- Job: carries a robotic mower of 27.9 kg and drives it, with up to 15 N m. At worst the whole weight stands on one wheel.
- Datum: the drive shaft's shoulder, z outward along the axle.
- Hub: an aluminium hexagon, 32 mm across flats, from z 0 to 20.2, with a groove 28 mm in diameter from 7.5 to 12.5. Its ends must stay bare, to be clamped.
- Tyre: an elastomer, from z -33 to 31, on a seat of 139 mm radius.
- Fixed housing inside the wheel: a tube 42 to 43 mm across up to z -3, bosses up to -39 within 30 mm radius, and screw heads up to -40 beyond. Long grass must not wind into it.
- Cover: on three 3.5 mm tapping screws at 100 mm radius, seated at z 23, inside a rim at least 271 mm across.
- Outdoors, wet; 3,000 a year.

Torque has to pass from metal to plastic without creep or play, so the wheel is moulded round its hub. At 15 N m the hexagon's faces press on the plastic with about 6 MPa at their corners. Plastic also fills the hub's groove, which locks the wheel endways. PP-GF30 is stiff, cheap and indifferent to water.

The disc is 3.5 mm thick and lies at the inner face. Its middle is drawn out into a deep cup over the housing's tube, with 4.7 to 6 mm of room round it, and ends 2 mm from the housing's bosses. That leaves long grass little room to wind in.

Nine ribs, about 48 mm deep, tie cup and rim together and carry the load to the hub. They are 1.7 mm thick at their tips and have half a degree of draft. The rim thins from 3.8 to 2.6 mm toward its open edge, so the core draws.

Three bosses take the cover. They are cored from behind as well, which keeps their walls even.

The part in CadQuery (millimetres):

```python
"""Drive wheel. z outward along the axle; the drive shaft's shoulder, the brief's datum, is at z = 53 here."""

import math
import cadquery as cq

WALL = 3.5  # disc and cup
SKIN = 3.0  # twice the radius at the cup's foot
SKIN_R = SKIN / 2
RIB_R = 0.8
PILOT = 2.8  # cored holes for the 3.5 screws for plastics
TRACK = 566
TYRE_W = 64
TREAD_R = 145
TYRE_T = 6
WHEEL_RIBS, WHEEL_SCREW_R, WHEEL_SEAT = 9, 100, 76
PAD_X = 231
SHAFT_HEX_AT = 53
SHAFT_END = 73
WHEEL_HUB_FLATS = 32
WHEEL_HUB_END = SHAFT_END + 0.2
WHEEL_HUB_GROOVE = (28, 60.5, 65.5)


def tan(degrees):
    return math.tan(math.radians(degrees))


def section(points):
    """The solid of revolution about z with these (radius, z) corners."""
    return cq.Workplane("XZ").polyline(points).close().revolve(360, (0, 0, 0), (0, 1, 0))


def inside_corner(solid, edge):
    """Whether an edge is a sharp inside edge of the solid."""
    faces = edge.ancestors(solid, "Face").Faces()
    if len(faces) != 2:
        return False
    at = edge.positionAt(0.5)
    n, m = (face.normalAt(at) for face in faces)
    return n.getAngle(m) > math.radians(30) and solid.isInside(at + (n - m) * 0.05)


def pegs(z0, z1, d, draft=0.5):
    """Round bosses or core pins at the screws, from their root at z0 to their tip of diameter d at z1."""
    length = abs(z1 - z0)
    cone = cq.Solid.makeCone(
        d / 2 + length * tan(draft), d / 2, length, cq.Vector(0, 0, z0), cq.Vector(0, 0, math.copysign(1, z1 - z0))
    )
    return cq.Workplane("XY").polarArray(WHEEL_SCREW_R, 0, 360, 3).eachpoint(lambda loc: cone.moved(loc))


def ribs(r0, r1, z0, z1, tip, draft=0.5):
    """The radial ribs from r0 to r1, with their root at z0 and their tip at z1."""
    root = tip + 2 * (z1 - z0) * tan(draft)
    return (
        cq.Workplane("XY", origin=(0, 0, z0))
        .polarArray((r0 + r1) / 2, 0, 360, WHEEL_RIBS)
        .rect(r1 - r0, root)
        .extrude(z1 - z0, taper=draft)
    )


WHEEL_IN, WHEEL_OUT = (TRACK - TYRE_W) / 2 - PAD_X, (TRACK + TYRE_W) / 2 - PAD_X
RIM_R, RIM_TAPER = TREAD_R - TYRE_T, 0.6
HUB_CORNERS = 2 * WHEEL_HUB_FLATS / math.sqrt(3)


def wheel_hub_blank():
    """Hexagon bar with a groove, which the wheel's plastic fills."""
    d, z0, z1 = WHEEL_HUB_GROOVE
    groove = cq.Workplane("XY", origin=(0, 0, z0)).circle(WHEEL_HUB_FLATS).circle(d / 2).extrude(z1 - z0)
    return (
        cq.Workplane("XY", origin=(0, 0, SHAFT_HEX_AT))
        .polygon(6, HUB_CORNERS)
        .extrude(WHEEL_HUB_END - SHAFT_HEX_AT)
        .cut(groove)
    )


def make_drive_wheel():
    """Its cone shrouds the housing against grass."""
    a, b, floor = WHEEL_IN, WHEEL_OUT, SHAFT_HEX_AT
    under = section([(38, a - 3), (RIM_R, a - 3), (RIM_R, a + 1), (55, a + 1)])  # the ribs end within the disc

    wheel = section([
        (0, floor), (25.5, floor), (27.5, a - 4), (38, a - 4), (55, a), (RIM_R, a),
        (RIM_R - RIM_TAPER, b), (RIM_R - RIM_TAPER - 2.6, b), (RIM_R - 3.8, a + WALL),
        (54.6, a + WALL), (37.6, a - 4 + WALL), (30.8, a - 4 + WALL), (28.8, floor + WALL), (0, floor + WALL),
    ])
    for r, corners in ((1, (25.5, 27.5)), (SKIN_R, (30.8, 135.2)), (3, (28.8,))):
        wheel = wheel.edges("%CIRCLE").filter(lambda e: round(e.radius(), 3) in corners).fillet(r)

    wheel = wheel.union(ribs(28.1, RIM_R - 2, a - 2, SHAFT_END - 1, 1.7).cut(under))
    wheel = wheel.union(pegs(a + 1, WHEEL_SEAT, 8.5))
    solid = wheel.solids().val()
    wheel = wheel.edges().filter(lambda e: inside_corner(solid, e)).fillet(RIB_R)

    height = WHEEL_HUB_END - (floor + 1)
    hub = (
        cq.Workplane("XY", origin=(0, 0, floor + 1))
        .polygon(6, HUB_CORNERS)
        .offset2D(3 + height * tan(0.5))
        .extrude(height, taper=0.5)
    )
    wheel = wheel.union(hub).union(ribs(10, 30, floor + 1, SHAFT_END - 2, 1.7))

    return (
        wheel.cut(wheel_hub_blank())
        .cut(pegs(WHEEL_SEAT, WHEEL_SEAT - 12, PILOT - 12 * tan(0.5)))
        .cut(pegs(a, WHEEL_SEAT - 14, 4))
    )


result = make_drive_wheel()
```
